Inside a canister of 111 mm bore, this part stands out from a steel end plate and carries 48 fibre splices, with 394 mm of free length. Distances y run from the plate; x and z from the bore's axis. Cable entries reach 2 mm inside the plate: 21.3 mm round at z = 7, x = 0 and ±33, and an oval whose top is at z = -13. Four splice holders make a row 30 mm wide and 154 mm long; fibres loop round it at 30 mm radius or more and must not spring out. Buffer tubes come up from hooks on the back and are tied. A 102 x 12 x 5 mm anchoring bar crosses at y = 50, underside at z = 0.5, on M4 screws at x = ±16.5; M4 screws at y = 75, x = ±38.5 carry two more. Spacers on these screws hold the anchoring bar 8 mm above the floor and keep floor and lips 20 mm apart. Cable pull is 450 N on each bar, and a hand leans on the far end with 100 N. Yearly need: 2,000.

A flat sheet would bend under the hand, so 1.5 mm 316L sheet is laser cut and folded into a tray 388 x 100 mm and 23.2 mm deep. Walls and inward lips bring the stress at the plate, where the lips are mitred to 4.5 mm, to about 77 MPa (100 N x 388 mm over a section modulus of 507 mm³). That is under half of 316L's yield strength of 170 MPa.

The floor's underside lies at z = -9, between round entries and oval, and a 64 x 5 mm notch keeps it off their welds. The 17 mm lips hold the fibre loops in. For the first 58 mm they shrink to 7.5 mm, which clears the outer round cables.

The anchoring bar passes through slots in both walls and bears on their near edges, so the walls take the pull. The rear screws pass through floor and lips.

Buffer tubes rise through a 64 x 28 mm window to twelve 4 mm tie holes. A tab bent up at y = 110 and the upturned far end hold the loops down at both ends. All folds share one 1.5 mm inside radius.

The model, in FreeCAD:

```python
"""Splice tray; z runs from the floor's underside, which lies 9 mm below the bore's axis."""

import math

import FreeCAD as App
import Part
from FreeCAD import Vector

TRAY_L, TRAY_W, TRAY_T, TRAY_BEND = 388, 100, 1.5, 1.5
LIP_W, LIP_MITRE, LIP_R = 17, 10, 4
NARROW_W, NARROW_L, NARROW_MITRE = 7.5, 58, 3  # the lips are cut back behind the large ports
NOTCH_W, NOTCH_L, NOTCH_R = 64, 5, 2  # keeps the floor's weld off the ports' welds
LIP_PLAY = 0.2  # lets the spacers slide in; the rail screws draw the lips down on them
WALL_L, END_W, CORNER_R = 363, 56, 15
WINDOW_W, WINDOW_Y, WINDOW_L, WINDOW_R = 64, 72, 28, 10
TIE_D, TIE_X, TIE_Y, TIE_PITCH, TIE_GRID = 4, 27, 97.5, 7, (3, 2)
TAB_Y, TAB_W, TAB_H, TAB_LIP, TAB_RELIEF = 110, 24, 20, 12, 2
RAIL_W, RAIL_T, RAIL_PLAY = 12, 5, 0.6
FRONT_Y = 50
FRONT_X = 16.5
REAR_Y = 75
REAR_X = 38.5
SEAT_L = 8
SPACER_L = 20
M4_HOLE = 4.5
TRAY_H = SPACER_L + LIP_PLAY + 2 * TRAY_T
FRONT_Z = TRAY_T + SEAT_L

fold = TRAY_T + TRAY_BEND
side = TRAY_W / 2
X_AXIS, Y_AXIS = Vector(1, 0, 0), Vector(0, 1, 0)


def folded(axis, wall, tip, height):
    """The section of a bent strip, from the floor up its wall and back to the tip of its lip."""
    out = 1 if wall > tip else -1
    root, bend, inner = wall - out * 2 * fold, wall - out * fold, wall - out * TRAY_T

    def at(u, z):
        return axis * u + Vector(0, 0, z)

    def line(start, end):
        return Part.LineSegment(at(*start), at(*end)).toShape()

    def arc(radius, z, up):
        k = radius * math.sqrt(0.5)
        return Part.Arc(
            at(bend, z + up * radius), at(bend + out * k, z + up * k), at(bend + out * radius, z)
        ).toShape()

    return Part.Face(Part.Wire([
        line((root, 0), (bend, 0)),
        arc(fold, fold, -1),
        line((wall, fold), (wall, height - fold)),
        arc(fold, height - fold, 1),
        line((bend, height), (tip, height)),
        line((tip, height), (tip, height - TRAY_T)),
        line((tip, height - TRAY_T), (bend, height - TRAY_T)),
        arc(TRAY_BEND, height - fold, 1),
        line((inner, height - fold), (inner, fold)),
        arc(TRAY_BEND, fold, -1),
        line((bend, TRAY_T), (root, TRAY_T)),
        line((root, TRAY_T), (root, 0)),
    ]))


def rounded(shape, radius, *ys):
    """The shape with its upright edges at the given y rounded."""
    edges = []
    for edge in shape.Edges:
        a, b = edge.Vertexes[0].Point, edge.Vertexes[-1].Point
        upright = abs(a.x - b.x) < 1e-6 and abs(a.y - b.y) < 1e-6
        if upright and any(abs(a.y - y) < 1e-6 for y in ys):
            edges.append(edge)
    return shape.makeFillet(radius, edges)


def opening(width, length, radius, y):
    """A rounded opening in the floor, centred at y."""
    box = Part.makeBox(width, length, TRAY_T, Vector(-width / 2, y - length / 2, 0))
    return rounded(box, radius, y - length / 2, y + length / 2)


def lip_cuts():
    """What is cut from a lip, with x from its free edge toward the wall."""
    back = LIP_W - NARROW_W
    outlines = [
        [(0, 0), (back + NARROW_MITRE, 0), (back, NARROW_MITRE), (back, NARROW_L), (0, NARROW_L + back)],
        [(0, WALL_L), (0, WALL_L - LIP_MITRE), (LIP_MITRE, WALL_L)],
    ]
    solids = []
    for outline in outlines:
        points = [Vector(side - LIP_W + x, y, TRAY_H - TRAY_T) for x, y in outline]
        face = Part.Face(Part.makePolygon(points + points[:1]))
        solids.append(face.extrude(Vector(0, 0, TRAY_T)))
    return solids


relief_l = TAB_Y - WINDOW_Y
floor_w, floor_l = TRAY_W - 2 * fold, TRAY_L - fold
tray = rounded(Part.makeBox(floor_w, floor_l, TRAY_T, Vector(-floor_w / 2, 0, 0)), CORNER_R, floor_l)
tray = tray.cut(opening(NOTCH_W, 2 * NOTCH_L, NOTCH_R, 0))
tray = tray.cut(opening(WINDOW_W, WINDOW_L, WINDOW_R, WINDOW_Y))
tray = tray.cut(
    opening(TAB_W + 2 * TAB_RELIEF, relief_l, TAB_RELIEF / 2, TAB_Y + fold + TRAY_T - relief_l / 2)
)
columns, rows = TIE_GRID
for x in (-TIE_X, TIE_X):
    for i in range(columns):
        for j in range(rows):
            centre = Vector(
                x + (i - (columns - 1) / 2) * TIE_PITCH, TIE_Y + (j - (rows - 1) / 2) * TIE_PITCH, 0
            )
            tray = tray.cut(Part.makeCylinder(TIE_D / 2, TRAY_T, centre))

# side walls, whose lips keep the fibre loops in
wall = folded(X_AXIS, side, side - LIP_W, TRAY_H).extrude(Vector(0, WALL_L, 0))
# upturned far end
end = folded(Y_AXIS, TRAY_L, TRAY_L - LIP_W, TRAY_H).extrude(Vector(END_W, 0, 0))
end = rounded(end.translated(Vector(-END_W / 2, 0, 0)), LIP_R, TRAY_L - LIP_W)
# a tab holds the near end of the loops down
tab = folded(Y_AXIS, TAB_Y, TAB_Y + TAB_LIP, TAB_H).extrude(Vector(TAB_W, 0, 0))
tab = rounded(tab.translated(Vector(-TAB_W / 2, 0, 0)), LIP_R, TAB_Y + TAB_LIP)
tray = tray.multiFuse([wall, wall.mirror(Vector(0, 0, 0), X_AXIS), end, tab]).removeSplitter()

for cut in lip_cuts():
    tray = tray.cut(cut).cut(cut.mirror(Vector(0, 0, 0), X_AXIS))

# the rail bears on the slots' near edges
tray = tray.cut(
    Part.makeBox(
        TRAY_W,
        RAIL_W + RAIL_PLAY,
        RAIL_T + RAIL_PLAY,
        Vector(-side, FRONT_Y - RAIL_W / 2, FRONT_Z - RAIL_PLAY / 2),
    )
)
for x, y in [(-FRONT_X, FRONT_Y), (FRONT_X, FRONT_Y), (-REAR_X, REAR_Y), (REAR_X, REAR_Y)]:
    tray = tray.cut(Part.makeCylinder(M4_HOLE / 2, TRAY_H, Vector(x, y, 0)))

result = tray.removeSplitter()
Part.show(result)
```
